In a robot joint, wires pass through a motor shaft that spins at 3,030 rpm. This part keeps them off it, and carries the encoder ring that reports the output's angle. Heights are from the joint's output face, toward the motor.

- It turns with the output flange, which offers a 20 mm bore from z = −4 to −0.3; below that the flange's bore is 17 mm.
- The motor shaft round it has a 24 mm bore.
- A 20 × 27 × 4 mm ball bearing in the shaft's end, at z = 95 to 99, steadies it.
- The encoder ring, 20 mm bore and 8 mm long, starts at z = 104.5 and needs 1 mm of setting each way. An M3 set screw at z = 110, from the −x side, locks it.
- For service, flange and part draw out together through the bearing.
- Leads go through with plugs that need a 12 mm opening.
- Quantity: 9,000 a year.

The encoder's end must slide out through a 20 mm bearing, so from the bearing on nothing may be larger than that; the flange's bore holds the other end to 20 mm too. I make it one plain tube, 19.96 mm outside and 116.5 mm long, from drawn 304 stainless. It is faced, chamfered and ground centreless over its whole length. The ground surface serves the bonded seat, the bearing and the encoder ring alike, and needs no coating that would wear as it slides.

The bore is 17 mm, level with the flange's, so plugs meet no step. The wall of 1.5 mm leaves 2 mm of air to the spinning shaft.

The set screw would raise a burr on a round surface, and the burr would jam in the bearing. It bears on a flat instead, 0.23 mm deep and 6 mm long from the end, which covers the screw at both ends of the ring's setting. The other end is bonded into the flange over 3.7 mm. With 0.02 mm of play a side, so short a seat would let the tube lean by about 1 mm at the bearing, so a fixture must hold it true to the flange while the bond cures. The bond then carries little more than the bearing's drag.

CAD program (build123d, mm):

```python
"""Large cable tube. Turns with the output, shields the wires from the motor shaft, and carries the magnetic ring. It slides in its bearing, and draws out with the flange."""

from build123d import *

WASHER = {3: (7, 0.5), 4: (9, 0.8)}
FIT = 0.02  # play a side on gear seats and bonded seats
EDGE = 0.3
BOARD_T = 1.6
PLATE_T = 1.5
PIN_HEAD_T = 2.5
PIN_FREE = 0.7  # head under the star, brake off
READER_T = 1.5
TUBE_FLAT = 0.25
MAGNET_GAP, MAGNET_SETTING = 0.4, 1  # over the reader; how far the ring can be set along its flat each way
BRIDGE_SCREW_Y = 38.5
TIE_HEAD = 4.4


class Module:
    """Sizes of a joint module, (large, small). z runs from the output face to the cap, and the branch points along +y."""

    def __init__(m, name, column):
        pick = lambda *sizes: sizes[column]
        m.NAME = name
        # Skin
        m.R = pick(58, 38.5)
        m.H = pick(66.2, 48)  # the branch's axis
        m.S = pick(68.5, 46.65)  # the branch's face
        m.FOOT = pick(7.6, 6.5)  # the housing's end; a spanner passes between it and the flange screws' washers
        m.RIM_Z, m.RIM_TILT = pick((104.5, 21), (76.5, 18))
        m.BLEND_SIDE, m.BLEND_CROTCH = pick((28, 6), (19, 4.5))
        m.CAP_Z, m.CAP_LEAN, m.CAP_ROUND = pick((136.5, 2.4, 8), (99, 1.2, 10))  # the third wrist's cap clears the forearm in every pose
        # Flange between modules
        m.FLANGE_T = pick(3, 2.5)
        m.PILOT_R, m.PILOT_L = pick((44, 5), (28, 4))
        m.M = pick(4, 3)
        m.SCREW_R, m.SCREW_L, m.THREAD = pick((50, 12, 9.5), (33, 10, 8))
        m.SCREWS = [side + a for side in (0, 180) for a in pick((-60, -30, 0, 30, 60), (-54, -18, 18, 54))]
        m.TWIST = pick(11, 13)  # from a keyhole's eye to its stop
        m.EYE_D = WASHER[m.M][0] + 0.5
        m.RING_R, m.RING_T = pick((54.6, 1), (36.6, 0.8))
        m.SEAM_W = m.FOOT - m.FLANGE_T
        m.RING_W = m.SEAM_W - 0.3
        m.DOG_Z, m.DOG_ANGLE = pick((-2.5, 270), (-2.3, 90))
        # Strain wave gear, sizes 25 and 14
        m.GEAR_R, m.GEAR_SCREW_R, m.GEAR_SCREWS, m.GEAR_SCREW_L = pick((55, 51, 12, 35), (35, 32, 8, 25))
        m.SPLINE_R, m.OUT_SCREW_R, m.OUT_SCREWS, m.OUT_SCREW_L = pick((42, 38.5, 16, 16), (25, 22, 12, 12))
        m.MESH_R = pick(32.3, 18)
        m.SPLINE_Z, m.RACE_Z, m.BRIM_Z, m.GEAR_TOP, m.SEAT = pick((8, 17, 34, 37, 39.5), (6, 13, 24, 26, 28))
        m.GEAR_THREAD = m.RACE_Z + m.GEAR_SCREW_L - m.SEAT + 1.2
        m.DOWEL_AT = (-m.GEAR_SCREW_R, 0)
        m.ROLLER, m.ROLLERS = pick((6, 36), (3.6, 36))
        m.OUT_RING, m.BRIM_RING, m.CORD = pick((67, 92, 1.2), (38, 56, 0.6))  # O-rings
        m.OUT_HEAD_Z = m.M + 0.4 - m.PILOT_L
        # Motor shaft, bearings and lip seal
        m.SHAFT_R, m.SHAFT_BORE_R = pick((15, 12), (8.5, 6))
        m.BEARING_R, m.BEARING_W, m.PRELOAD = pick((21, 7, 1.3), (13, 5, 1))
        m.PRELOAD_T, m.LIP_R = pick(0.7, 0.4), m.BEARING_R - 1.5
        m.CAM_R, m.CAM_TOP = m.SHAFT_R + 0.5, pick(20, 15)
        m.LAND_R = m.SHAFT_R + 1
        m.SEAL_R, m.SEAL_W, m.SEAL_HUB_R = pick((22.5, 6, 26), (13.5, 4, 16))
        m.TUBE_R, m.TUBE_WALL = pick((10, 1.5), (5, 1))
        m.STEADY_R, m.STEADY_W = pick((13.5, 4), (7.5, 4))
        m.SHAFT_Z = m.SPLINE_Z - m.BEARING_W
        m.PRELOAD_Z = m.SHAFT_Z - m.PRELOAD
        # Frameless motor
        m.STATOR_R, m.GAP_R, m.ROTOR_BORE_R = pick((42.5, 31.5, 17), (25, 17, 10))
        m.STACK, m.END_TURNS, m.SLOTS, m.POLES = pick((23, 5.5, 18, 20), (14, 4, 12, 14))
        m.STACK_Z = m.SEAT + 1.5 + m.END_TURNS
        m.STACK_TOP = m.STACK_Z + m.STACK
        m.CEILING = m.STACK_TOP + m.END_TURNS + 1.5
        m.REAR_Z = m.STACK_TOP + 3.5  # rear bearing
        m.LIP_Z = m.REAR_Z + m.BEARING_W
        m.LEAD_ANGLE, m.LEAD_W, m.LEAD_R = pick((120, 12, 43.5), (125, 8, 26.5))  # groove for the motor's leads, between two gear screws
        m.LEAD_Z = (m.STACK_TOP + m.CEILING) / 2
        # Inside of the housing
        m.ROOM_R, m.BARREL_R, m.POCKET_Z, m.DECK = pick((53.5, 46.8, 57.5, 81), (34.5, 28.8, 42.5, 57))
        m.HUB_R, m.HUB_TOP = pick((25, 84.5), (15.5, 59))
        m.BRANCH_FLOOR = pick(43, 27)
        m.POST_R = pick(46.5, 30)
        m.POSTS = pick((45, 135, 225, 315), (30, 150, 270))
        m.BOARD_POSTS = pick((34, 146, 236, 304), (45, 165, 285))  # of its own, so that no push on the cap reaches the encoders' readers
        m.RIBS = pick(((0, 32), (180, 32), *(((a + b) / 2, 19) for a, b in zip(m.POSTS, m.BOARD_POSTS))), ((22, 32), (157.5, 17), (277.5, 17)))  # angle, width
        m.LUGS = pick((20, 78, 102, 160, 250, 290), (55, 125, 220, 320))
        m.PIN_X = pick(47, 28.5)
        m.FEET = pick([(x, y) for x in (46, -46) for y in (11.5, -11.5)], [])  # the large wire plate has posts of its own
        # Board, wire plate and cap on their standoffs
        m.LOW_POST, m.PLATE_POST, m.CAP_POST = pick((20, 35, 45), (15, 27, 5))
        m.CAP_SCREW_L = pick(6, 5)
        m.BOARD_Z = m.DECK + m.LOW_POST
        m.BOARD_TOP = m.BOARD_Z + BOARD_T
        m.PLATE_Z = m.DECK + m.PLATE_POST
        m.POST_TOP = pick(m.DECK, m.PLATE_Z + PLATE_T) + m.CAP_POST
        m.BOARD_R, m.BOARD_BACK, m.BOARD_SIDE = pick((51, 42.5, 42.5), (33.6, 25, 34))
        m.PLUGS = {  # x, y, angle: 48 V and bus toward the shaft (J1, J3) and toward the branch (J2, J4), motor, brake, fused outlet for the wrists or the tool
            "J1": pick((-9, -36, 0), (-11, -19.25, 0)), "J3": pick((5, -38, 0), (10, -23, 0)),
            "J2": pick((24.5, 35, 90), (10.5, 19, 0)), "J4": pick((24, 24, 90), (0, 19.5, 270)),
            "J5": pick((0, BRIDGE_SCREW_Y, 0), (-8, 18, 90)), "J6": pick((31, -22, 0), (21, -13, 0)), "J7": pick((16, -36, 0), (-22, -7, 90))}
        m.LEADS = {"J1": pick(52, 31), "J2": pick(42, 27), "J3": pick(60, 36), "J4": pick(50, 23), "J5": pick(95, 72), "J6": pick(35, 22), "J7": pick(55, 37)}  # free lengths
        m.TIE_Z = pick(112, 77.3)  # the tie mount, on a flat of the wall over the branch
        m.GROMMET_HOLE, m.GROMMET_FLATS, m.GROMMET_D, m.GROMMET_LIP = pick((12, 10, 15, 1.8), (8, 6.6, 10.5, 1.5))  # the plugs pass the hole
        m.GROMMET_BORE, m.GROMMET_MOUTH = pick((2.4, 6.4), (1.8, 4))  # the bundles are 2.5 and 3.2, and 1.9 and 2.2 across
        m.SLEEVE_Z = PLATE_T + m.GROMMET_LIP
        m.GRIP_Z = m.PLATE_Z + m.SLEEVE_Z + TIE_HEAD / 2
        # Brake stack and encoders
        m.STAR_R, m.STAR_ROOT_R, m.STAR_T = pick((42.6, 21, 1.5), (26.1, 12, 1.2))
        m.SPOKE_ROOT, m.SPOKE_TIP = pick((6.8, 2.6), (4.2, 1.9))
        m.SHIM_R, m.SHIM_T, m.WAVE_H, m.WAVE_T = pick((21, 1, 1.4, 0.65), (12, 0.5, 0.8, 0.35))
        m.CLIP_T, m.GROOVE_R, m.CLIP_B, m.CLIP_LUG = pick((1.5, 14.3, 3.5, 5), (1, 8.1, 2.3, 3.8))  # DIN 471
        m.FLAT_X = pick(14.55, 8.15)  # two flats on the shaft drive the friction washers
        m.STAR_Z = pick(90.2, 62.4)
        m.FRICTION = (m.STAR_Z - m.SHIM_T, m.STAR_Z + m.STAR_T)
        m.WAVE_Z = m.FRICTION[0] - m.WAVE_H
        m.SHIM_Z = m.WAVE_Z - m.SHIM_T
        m.CLIPS = (m.SHIM_Z - m.CLIP_T, m.FRICTION[1] + m.SHIM_T)
        m.PIN_D, m.PIN_GUIDE, m.PIN_NECK_D, m.PIN_NECK, m.PIN_HEAD_D = pick((6, 15, 4, 27, 14), (4, 10, 2.8, 15, 9))
        m.HEAD_Z = m.STAR_Z - PIN_FREE - PIN_HEAD_T
        m.PIN_Z = m.HEAD_Z - m.PIN_NECK - m.PIN_GUIDE
        m.PIN_FLOOR, m.PIN_SPOT = m.PIN_Z - 1.5, pick(15, 12)
        m.SPRING_D, m.SPRING_WIRE, m.SPRING_COILS, m.SPRING_FITTED, m.SPRING_FREE = pick((8, 0.6, 4.5, 8, 13.5), (5.6, 0.35, 4, 5.5, 12))
        m.SPRING_Z, m.SPRING_SEAT = m.HEAD_Z - m.SPRING_FITTED, m.SPRING_D + 0.4
        m.SOLENOID_D, m.SOLENOID_L, m.PLUNGER_D, m.COIL_OHMS = pick((13, 22, 6, 50), (11, 18, 5, 96))
        m.DISC_Z, m.DISC_R, m.DISC_BORE_R = m.BOARD_Z - 3, pick(23, 17), m.SHAFT_R + 1.5
        m.SHAFT_TOP = m.DISC_Z + 1
        m.MAGNET_Z = m.BOARD_TOP + READER_T + MAGNET_GAP
        m.MAGNET_R, m.MAGNET_T, m.MAGNET_HUB_L = pick((17, 3, 5), (11.5, 1.5, 4.5))
        m.TUBE_Z, m.TUBE_TOP = 1 - m.PILOT_L, m.MAGNET_Z + m.MAGNET_T + m.MAGNET_HUB_L
        m.TUBE_FLAT_L = m.MAGNET_HUB_L + MAGNET_SETTING


LARGE = Module("Large", 0)


def section(*corners):
    """Half section of a round piece from corners (r, z); a third number is a chamfer, or a radius if negative."""
    with BuildSketch(Plane.XZ) as half:
        Polygon(*[c[:2] for c in corners], align=None)
        for r, z, size in (c for c in corners if len(c) == 3):
            corner = half.vertices().sort_by_distance((r, z, 0))[0]
            chamfer(corner, size) if size > 0 else fillet(corner, -size)
    return half.sketch


def cable_tube_section(m):
    bore, outer = m.TUBE_R - m.TUBE_WALL, m.TUBE_R - FIT
    return section((bore, m.TUBE_Z), (outer, m.TUBE_Z, EDGE), (outer, m.TUBE_TOP, EDGE), (bore, m.TUBE_TOP, EDGE))


L = LARGE
m = L

with BuildPart() as tube:
    revolve(cable_tube_section(m), Axis.Z)
    with Locations((TUBE_FLAT - m.TUBE_R, 0, m.TUBE_TOP)):  # flat for the ring's set screw
        Box(1, m.TUBE_R, m.TUBE_FLAT_L, align=(Align.MAX, Align.CENTER, Align.MAX), mode=Mode.SUBTRACT)

result = tube.part
```
